Needed 500 times a year, this pulley turns the spline nut that rotates a robot's 25 mm tool shaft. Its datum is the nut's lower end face (Ø52, six M5 threads on Ø44); distances are downward. The 15 mm wide 5GT belt runs centred at 2 mm, from an 18-tooth pulley 85.9 mm away, at 18:60. The arm's casting lies 7 mm above the datum. A Ø34 rubber stop ring is glued on at 24 mm, where the tool's clamp lands if it overruns. The fixed cover has a tube, Ø59 bore and Ø63.3 outside, that begins at 11 mm, and its inner wall lies at 20.3 mm. Splashes come from below. Torque peaks at 20 N m, speed at about 370 rpm.

At 20 N m the belt pulls 20 / 0.0477 = 420 N, the most a 15 mm belt may carry, so the toothed face takes its full width. The 60 teeth give a tip diameter of 94 mm. The face reaches 5.5 mm back over the nut's nose, which also centres it, and stays 1.5 mm off the casting.

I turn the toothed face's outside, pilot and bore in one chucking from 6061-T6, turn the piece round for the hub and rim on its lower side, then mill the grooves and holes.

A Ø56 hub runs down inside the cover's tube and ends at the stop ring's seat. Outside the tube stands a thin rim, Ø66 to Ø71. Splashes must wind round both through gaps of 1.3 mm or more, without any rubbing seal.

The M5 screws sit at the bottom of Ø10 counterbores, 18.5 mm deep, with 5.5 mm of metal under their heads. The counterbores begin at 17 mm radius, just where the stop ring ends.

CAD program (CadQuery, mm):

```python
"""Roll pulley. z = 0 is its upper face and z runs downward; the datum, the nut's lower end face, lies at z = 5.5."""

import math
import cadquery as cq

CLEAR = {2.5: 2.9, 3: 3.4, 4: 4.5, 5: 5.5, 6: 6.6}
LEAD_IN = 0.5
SPLINE_NUT = dict(length=71, ring_l=25, nose=13, nose_d=52, circle=44, screw=5)
SIX = [30 + 60 * k for k in range(6)]
BELT_PITCH = 5
BELT_LAND = 0.57
TOOTH_R, TOOTH_DEEP, TOOTH_FLARE = 1.5, 2.2, 8
SECOND_BELT = dict(teeth=76, width=15, small=18, large=60)


def pitch_r(teeth):
    return teeth * BELT_PITCH / (2 * math.pi)


def tip_r(teeth):
    return round(pitch_r(teeth) - BELT_LAND, 2)


def polar(diameter, angles):
    return [(diameter / 2 * math.cos(math.radians(a)), diameter / 2 * math.sin(math.radians(a))) for a in angles]


PULLEY_FACE, PULLEY_BORE = 15, 25.8
ROLL_PULLEY_H, ROLL_PULLEY_HUB, ROLL_PULLEY_PILOT, ROLL_PULLEY_SINK = 29.5, 56, 5.5, (10, 18.5)  # counterbores to DIN 974-1
ROLL_RIM_DS, ROLL_RIM_Z = (66, 71), 24.3


def seat(d, depth):
    """A bore with a lead-in."""
    r = d / 2
    return (
        cq.Workplane("XZ")
        .polyline([(0, 0), (r + LEAD_IN, 0), (r, LEAD_IN), (r, depth), (0, depth)])
        .close()
        .revolve()
    )


def groove(teeth, height):
    """The cutter that forms one groove, on +x: a round root with a flank on each side."""
    root = tip_r(teeth) - TOOTH_DEEP + TOOTH_R
    flare = math.radians(TOOTH_FLARE)
    x, y = root - TOOTH_R * math.sin(flare), TOOTH_R * math.cos(flare)
    spread = 3 * math.tan(flare)
    return (
        cq.Workplane("XY")
        .moveTo(x + 3, -y - spread)
        .lineTo(x, -y)
        .threePointArc((root - TOOTH_R, 0), (x, y))
        .lineTo(x + 3, y + spread)
        .close()
        .extrude(height)
        .val()
    )


def toothed(teeth, height):
    """A 5GT pulley."""
    cutter = groove(teeth, height)
    return (
        cq.Workplane("XY")
        .circle(tip_r(teeth))
        .extrude(height)
        .polarArray(0, 0, 360, teeth)
        .eachpoint(lambda loc: cutter.moved(loc), combine="cut")
    )


hub = (
    cq.Workplane("XY")
    .circle(ROLL_PULLEY_HUB / 2)
    .extrude(ROLL_PULLEY_H)
    .edges(">Z")
    .chamfer(LEAD_IN)
)

inner, outer = [d / 2 for d in ROLL_RIM_DS]
rim = (
    cq.Workplane("XY", origin=(0, 0, PULLEY_FACE))
    .circle(outer)
    .circle(inner)
    .extrude(ROLL_RIM_Z - PULLEY_FACE)
)

result = (
    toothed(SECOND_BELT["large"], PULLEY_FACE)
    .union(hub)
    .union(rim)
    .cut(seat(SPLINE_NUT["nose_d"], ROLL_PULLEY_PILOT))
    .faces(">Z")
    .workplane(origin=(0, 0, 0))
    .hole(PULLEY_BORE)
    .faces(">Z")
    .workplane(origin=(0, 0, 0))
    .pushPoints(polar(SPLINE_NUT["circle"], SIX))
    .cboreHole(CLEAR[SPLINE_NUT["screw"]], *ROLL_PULLEY_SINK)
)
```
